A rehabilitation glove bends each digit with a soft air tube along its back. This part holds the tube at a smooth neck between two groups of folds.

- The neck is 10.5 mm in diameter and 5 mm long, with a soft wall. Its axis runs 14 mm above the fabric, which is the datum.
- The part is cemented into a pocket already sewn to the fabric: 4.9 mm along the digit, 9.1 mm across and 2.0 mm deep, with its floor 1.2 mm above the fabric.
- The tube must go in and come out by hand, from the thumb's side, without tools.
- As the digit bends, the tube pushes with up to 10 N toward or away from the fabric.
- Tubes on neighbouring digits run 24 mm apart.
- Indoor use, against warm and damp hands.
- 340,000 a year.

The tube's load lies in the plane of bending, so I put the opening square to it, on the thumb's side, where the load does not aim at it. The seat is 10.7 mm across and its mouth 9.0 mm, so the soft neck squeezes by 0.75 mm a side to pass. The mouth flares outward to guide it.

The head is 16 mm square with 6 mm corners, which leaves 2.65 mm behind the seat. A 10 N pull bends that wall with 10 x 6.7 = 67 N mm. Over a section modulus of 4.8 x 2.65² / 6 = 5.6 mm³ that is 12 MPa, modest for ABS.

The foot is 9 mm wide and 4.8 mm long, to slip into its pocket with room for cement. A window leaves two 1.6 mm legs instead of a thick lump that would sink in moulding. At this volume it is injection moulded, parted across its middle, with 1° of draft toward both ends.

The part in CadQuery (millimetres):

```python
"""Clip."""

import math
import cadquery as cq

AXIS_H = 14  # bellows axis above the fabric
ROOT_D = 10.5
NECK_THROAT = 9
CLIP_PLAY = 0.1
HEAD_W, HEAD_R, LEG_T, LEG_W = 16, 6, 1.6, 9
WEB = 1.4
SOLE_T = 1.2
DRAFT = 1
ANCHORS = {"Rear block": 12, "Long clip": 11, "Clip": 5, "Tip holder": 9}  # length on the fabric


def seat_cutter(x, depth, bore_d, throat):
    """The seat of a neck, and its flared way in from the side."""
    lip = math.sqrt(bore_d ** 2 - throat ** 2) / 2 + 0.5
    plane = cq.Workplane("YZ", origin=(x, 0, AXIS_H))
    bore = plane.circle(bore_d / 2).extrude(depth, taper=-DRAFT)
    way_in = (
        plane.polyline([
            (0, -throat / 2), (lip, -throat / 2), (lip + 7, -throat / 2 - 1),
            (lip + 7, throat / 2 + 1), (lip, throat / 2), (0, throat / 2),
        ])
        .close()
        .extrude(depth, taper=-DRAFT)
    )
    return bore.union(way_in)


def rounded_block(x, z, depth, width, height, radius, taper):
    """A rounded rectangle across x, centred at height z, drawn out with draft."""
    outline = cq.Sketch().rect(width, height).vertices().fillet(radius)
    return cq.Workplane("YZ", origin=(x, 0, z)).placeSketch(outline).extrude(depth, taper=taper)


def anchor_half(x, depth, width, radius, seat, throat):
    """A head that is open at one side, on a hollow foot."""
    leg = (
        cq.Workplane("YZ", origin=(x, 0, SOLE_T + AXIS_H / 4))
        .rect(LEG_W, AXIS_H / 2)
        .extrude(depth, taper=DRAFT)
    )
    head = rounded_block(x, AXIS_H, depth, width, width, radius, DRAFT)
    hollow_h = AXIS_H - width / 2 - SOLE_T - WEB
    hollow = rounded_block(
        x, SOLE_T + WEB + hollow_h / 2, depth, LEG_W - 2 * LEG_T, hollow_h, 0.5, -DRAFT
    )
    return leg.union(head).cut(hollow).cut(seat_cutter(x, depth, seat + 2 * CLIP_PLAY, throat))


name = "Clip"
seat = ROOT_D
throat = NECK_THROAT

length = ANCHORS[name]
body = anchor_half(length / 2, length / 2 - CLIP_PLAY, HEAD_W, HEAD_R, seat, throat)

result = body.mirror("YZ", (length / 2, 0, 0), union=True)
```
